Design the plate that, in pairs, clamps a small gearmotor from both sides and hangs it under a robot car's 2.5 mm plywood deck. Measured down from the deck's top face, on the centreline of a 12.2 × 2.8 mm slot that the plate passes through, two M3 screws cross it at 5.05 and 22.55 mm, and the gearbox, 22.6 mm high, must be drawn up against the deck's underside even where the sheet is 0.2 mm over or under its nominal thickness; the floor is 46.8 mm down. A blocked wheel bends each plate in its own plane with 115 N mm, the car stays indoors, and 20,000 plates are needed a year.

The plate has to hang by itself while the drive is fitted, so it is a T: a head that rests on the deck and a stem that drops through the slot. I laser-cut it from the same 2.5 mm plywood as the deck, which suits the 2.8 mm slot and lets offcuts be used.

The stem is 12 mm wide. At a screw hole its section modulus is 58.6 mm³, so 115 N mm gives 2.0 MPa. It is 27.5 mm long, which leaves 3.25 mm of wood below the lower hole, and 1 mm chamfers at its end guide it into the slot.

The holes are 3.4 mm instead of a closer fit. The 0.2 mm all round each screw lets the gearbox rise against a thick or thin deck.

The head is 26 × 4 mm and set 3.5 mm off the stem's centreline. Alone under the 115 N mm, its long end sees 115 × 10.5/16.5/6.7 = 11 MPa.

CAD program (OpenSCAD, mm):

```openscad
// Motor plate. y = 0 is the shoulder that bears on the deck.

$fn = 96;

PLY = 2.5;  // thin hobby plywood, bought in
STEM_W = 12;
STEM_L = 27.5;
STEM_LEAD = 1;
PLATE_HOLE_D = 3.4;  // room to draw the gearbox up against a thick or a thin deck
HEAD_L = 26;
HEAD_H = 4;
HEAD_SHIFT = -3.5;
CASE_H = 22.6;
MOUNT_PITCH = 17.5;

module face() {
    difference() {
        polygon([
            [HEAD_SHIFT - HEAD_L / 2, HEAD_H],
            [HEAD_SHIFT - HEAD_L / 2, 0],
            [-STEM_W / 2, 0],
            [-STEM_W / 2, -STEM_L + STEM_LEAD],
            [-STEM_W / 2 + STEM_LEAD, -STEM_L],
            [STEM_W / 2 - STEM_LEAD, -STEM_L],
            [STEM_W / 2, -STEM_L + STEM_LEAD],
            [STEM_W / 2, 0],
            [HEAD_SHIFT + HEAD_L / 2, 0],
            [HEAD_SHIFT + HEAD_L / 2, HEAD_H]
        ]);
        for (side = [-1, 1])
            translate([0, -PLY - CASE_H / 2 + side * MOUNT_PITCH / 2])
                circle(d = PLATE_HOLE_D);
    }
}

linear_extrude(height = PLY)
    face();
```
